Front hood of a demolition robot, over hoses and valves. Datum: track underside, midway between tracks; x forward, z up, mm.
- Steel side bands: outer faces 381 from the midline at z 354, leaning 3° inward; M6 threads at x 375 and 465, z 400. The screws have washers with a 9 mm collar.
- Side covers end at x 344.
- A turning tower overhangs the hood: a disc of radius 295 round x 140, underside z 510. The hood must come off with the tower in place.
- Units below reach z 476, and the slewing pinion z 485 as far forward as x 427. The chassis ends at x 565, and the leg bracket's cross plate stands at x 633. Between them the bracket reaches up to z 350, and with the legs raised the guards of their cylinders come back to about x 612.

It meets rain, sun, mud and small rubble, and gets warm. Mechanics lift it off by hand. 150 a year.

For 150 a year, thermoforming over a one-sided tool is the cheap way to a large hood. ASA stands sun. I start from 6 mm sheet and count on a 3.4 mm wall after drawing. The sides already lean 3° with the bands, and I lean the front about 5.5°, so the part releases. Corners are generous, 60 mm in plan and 32 mm along the top inside, to keep the sheet from thinning.

The top lies at z 504, about 6 mm under the tower's disc, so the hood can't lift straight off. I cut its rear edge to an arc of radius 298 centred at x 110. Pulled 30 mm forward, the arc is concentric with the disc and clears it by 3 mm, and the hood lifts out.

Four 11 mm holes sit round the 9 mm collars, with 1 mm all round for warm plastic to grow.

The part in FreeCAD (millimetres):

```python
"""Nose cover."""

import math
import FreeCAD as App
import Part
from FreeCAD import Vector

SLEW_X = 140
TRAY_TOP = 360
TRAY_T = 6
SKIRT_Y = 381
SKIRT_LEAN = 3
COVER_SEAM = 345
NOSE_WALL = 3.4
NOSE_BOLTS = [(375, 400), (465, 400)]
COVER_HOLE, NOSE_PULL = 11, 30  # room for the covers to grow when warm; the nose slides forward, then lifts past the tower
NOSE_FRONT, NOSE_LOW, NOSE_TOP = 576, 356, 501
FLOOR_R = 295


def oblong(x0, x1, y0, y1, z, r):
    """A level rectangular wire at height z, its corners rounded by r."""
    corners = [(x0 + r, y0 + r, 180), (x1 - r, y0 + r, 270), (x1 - r, y1 - r, 0), (x0 + r, y1 - r, 90)]
    arcs = []
    for x, y, start in corners:
        angles = [math.radians(start + a) for a in (0, 45, 90)]
        arcs.append([Vector(x + r * math.cos(a), y + r * math.sin(a), z) for a in angles])
    edges = []
    for k, arc in enumerate(arcs):
        edges.append(Part.Arc(*arc).toShape())
        edges.append(Part.LineSegment(arc[2], arcs[(k + 1) % 4][0]).toShape())
    return Part.Wire(edges)


def skirt_y(z):
    """The outer face of a side band, on which the covers lie."""
    return SKIRT_Y - (z - TRAY_TOP + TRAY_T) * math.tan(math.radians(SKIRT_LEAN))


def nose_body(wall):
    low, top = NOSE_LOW - 30, NOSE_TOP + wall

    def plan(z, front):
        y = skirt_y(z) + wall
        return oblong(COVER_SEAM - 200, front + wall, -y, y, z, 60 + wall)

    nose = Part.makeLoft([plan(low, NOSE_FRONT + 3), plan(top, NOSE_FRONT - 14)], True, True)
    rim = [e for e in nose.Edges if e.CenterOfMass.z > top - 0.01]
    return nose.makeFillet(32 + wall, rim)


def make_nose_cover():
    x0 = COVER_SEAM + 1
    block = Part.makeBox(700 - x0, 800, 600 - NOSE_LOW, Vector(x0, -400, NOSE_LOW))
    cover = nose_body(NOSE_WALL).common(block).cut(nose_body(0))
    for x, z in NOSE_BOLTS:
        cover = cover.cut(Part.makeCylinder(COVER_HOLE / 2, 800, Vector(x, 400, z), Vector(0, -1, 0)))
    return cover.cut(Part.makeCylinder(FLOOR_R + 3, 20, Vector(SLEW_X - NOSE_PULL, 0, NOSE_TOP - 10)))


result = make_nose_cover()
Part.show(result)
```
